Design the floor and both ends of a 380 litre coolant tank that rolls out under a lathe's front. Zero is the shop floor under the spindle line; x to the right, y to the rear.

- Front and back walls: outer faces at y −680 and −40. Length: x −1,690 to 2,095 at most.
- Roller sockets meet the floor at z 157. The machine's apron hangs at z 388.
- Two foot pedals, 145 mm high, reach under the front between x −472 and −196. Leave 50 mm over them.
- The left rear corner, x −1,680 to −1,303 and y −412 to −43, is walled off dry for two pumps. M8 foot screws: x −1,464, y −365, −245, −190, −70. Hoses and plugs leave to the left.
- Level glasses G3/4: left end, y −540, z 184 and 320.
- A conveyor, y −360 to −60, rests on the tank's floor with its underside at z 220; a tube on the floor at x 1,710, y −407 to −50, bears it further right. It climbs out over the right end at 60°, its underside at z 374 where x is 2,084.

40 a year.

One strip of 3 mm S235, laser-cut and folded six times, makes floor and ends without a seam across the bottom. The walls are welded along its sides, and the tank is powder-coated.

The ends rise to z 380, 8 mm under the apron. Less the dry corner and the raised part of the floor, 380 litres stand about 190 mm deep, some 30 mm below the rim and 20 mm below the notch in its right end, the conveyor's own steel not counted.

Between x −712 and 361 the floor steps up by 60 mm, which leaves 72 mm over the pedals and bears the conveyor at z 220. The step also parts the tank: the lower level glass, which is the drain plug, empties only the left part, and with that plug alone some 65 litres stay on the right. So the right end has a 28 mm hole for a second plug, at y −540, z 184. The tank's designer is asked to close it with one more welded socket G3/4 and level glass, the same as in the left end. Both sockets sit just above the bends and can't go lower, so the last 12 mm, some 13 litres on the right and 6 on the left, must be sucked out.

The right rim has a notch 310 mm wide and 12 mm deep, because the conveyor's underside would touch a full-height edge. With it there are 6 mm of room straight up, but only 3 mm square to the conveyor's slope.

In the left end a window of 335 × 178 mm opens the dry corner for air, hoses and plugs. Two 28 mm holes serve the level glasses. The dry corner also has four 9 mm holes for the pump feet and a 20 mm drain.

The model, in FreeCAD:

```python
"""Tank floor."""

import math
import FreeCAD as App
import Part
from FreeCAD import Vector

PLATE = 3
TANK_X, TANK_Y, TANK_Z, TANK_ARCH_X, TANK_ARCH_Z = (-1683, 2087), (-680, -40), (157, 380), (-712, 361), 217
TANK_PORTS = [(-540, 184), (-540, 320)]  # level glasses in the left end, as (y, z); the lower one is also the drain plug of the part left of the raised floor
RIGHT_PLUG = (-540, 184)  # in the right end, as (y, z); it drains the part right of the raised floor
TANK_NOTCH = 12
PUMP_BAY = (-1300, -415)
PUMPS_Y = (-305, -130)
CONVEYOR_Y = (-360, -60)
AXES = {"X": Vector(1, 0, 0), "Y": Vector(0, 1, 0), "Z": Vector(0, 0, 1)}


def about(middle, half):
    return middle - half, middle + half


def grown(span, by):
    return span[0] - by, span[1] + by


CLEARANCE = {4: 4.5, 5: 5.5, 6: 6.6, 8: 9, 10: 11, 12: 13.5, 16: 17.5}

PUMP_SCREW_D, PUMP_SCREW_GRIP = 8, 16
PUMP_SCREWS = [Vector(-145, y, 16) for y in (-60, 60)]
PUMP_PLACES = [Vector(PUMP_BAY[0] - PLATE - 16, y, TANK_Z[0] + PLATE) for y in PUMPS_Y]


def block(x, y, z):
    """A box between the two values of each span."""
    return Part.makeBox(x[1] - x[0], y[1] - y[0], z[1] - z[0], Vector(x[0], y[0], z[0]))


def section_point(axis, start, u, v):
    """A point on the plane at the start of a span. Its coordinates are (y, z) across X, (x, z) across Y and (x, y) across Z."""
    return {"X": Vector(start, u, v), "Y": Vector(u, start, v), "Z": Vector(u, v, start)}[axis]


def rod(d, axis, span, centre):
    return Part.makeCylinder(d / 2, span[1] - span[0], section_point(axis, span[0], *centre), AXES[axis])


def outline(corners, axis, start, radius=0):
    """A polygon with rounded corners; a corner's third value is its own radius."""
    points = [section_point(axis, start, c[0], c[1]) for c in corners]
    radii = [c[2] if len(c) > 2 else radius for c in corners]
    bends = []
    for i, (p, r) in enumerate(zip(points, radii)):
        if not r:
            bends.append((p, None, p))
            continue
        before = (points[i - 1] - p).normalize()
        after = (points[(i + 1) % len(points)] - p).normalize()
        half = before.getAngle(after) / 2
        reach = r / math.tan(half)
        middle = p + (before + after).normalize() * (r / math.sin(half) - r)
        bends.append((p + before * reach, middle, p + after * reach))
    edges = []
    for i, (first, middle, last) in enumerate(bends):
        if middle is not None:
            edges.append(Part.Arc(first, middle, last).toShape())
        edges.append(Part.LineSegment(last, bends[(i + 1) % len(bends)][0]).toShape())
    return Part.Face(Part.Wire(edges))


def prism(corners, axis, span, radius=0):
    return outline(corners, axis, span[0], radius).extrude(AXES[axis] * (span[1] - span[0]))


def oblong(a, b):
    return [(a[0], b[0]), (a[1], b[0]), (a[1], b[1]), (a[0], b[1])]


def inset(line, by):
    """The parallel of an open line, to its right."""
    normals = [Vector(b[1] - a[1], a[0] - b[0], 0).normalize() for a, b in zip(line, line[1:])]
    shifts = [(m + n) * (by / (1 + m.dot(n))) for m, n in zip([normals[0], *normals], [*normals, normals[-1]])]
    return [(p[0] + s.x, p[1] + s.y) for p, s in zip(line, shifts)]


def bent(line, by, radius):
    """That parallel with its corner radii, where those of the line are radius[0] at left turns and radius[1] at right turns."""
    left = [(b[0] - a[0]) * (c[1] - b[1]) > (b[1] - a[1]) * (c[0] - b[0]) for a, b, c in zip(line, line[1:], line[2:])]
    return [(*p, r) for p, r in zip(inset(line, by), [0, *[radius[0] + by if turn else radius[1] - by for turn in left], 0])]


def folded(line, axis, span, thick):
    """Sheet folded along a line, lying to its right, with an inside radius of one thickness."""
    radius = (thick, 2 * thick)
    return prism([*bent(line, 0, radius), *reversed(bent(line, thick, radius))], axis, span)


def tank_section():
    (left, right), (floor, rim), (a, b) = TANK_X, TANK_Z, TANK_ARCH_X
    return [(right, rim), (right, floor), (b, floor), (b, TANK_ARCH_Z), (a, TANK_ARCH_Z), (a, floor), (left, floor), (left, rim)]


floor = folded(tank_section(), "Y", grown(TANK_Y, -PLATE), PLATE)

cuts = [block(about(TANK_X[1], 5), grown(CONVEYOR_Y, 5), (TANK_Z[1] - TANK_NOTCH, TANK_Z[1]))]
cuts += [rod(28, "X", about(TANK_X[0], 5), port) for port in TANK_PORTS]
cuts.append(rod(28, "X", about(TANK_X[1], 5), RIGHT_PLUG))
cuts.append(prism(oblong((PUMP_BAY[1] + 15, TANK_Y[1] - 25), (TANK_Z[0] + 25, TANK_Z[1] - 20)), "X", about(TANK_X[0], 5), 15))  # air, hoses and plugs for the pumps
cuts.append(rod(20, "Z", about(TANK_Z[0], 5), (TANK_X[0] + 40, sum(PUMPS_Y) / 2)))  # the dry bay's drain
for place in PUMP_PLACES:
    for screw in PUMP_SCREWS:
        head = place + screw
        cuts.append(rod(CLEARANCE[PUMP_SCREW_D], "Z", (head.z - PUMP_SCREW_GRIP - PLATE, head.z), (head.x, head.y)))

result = floor.cut(cuts)
Part.show(result)
```
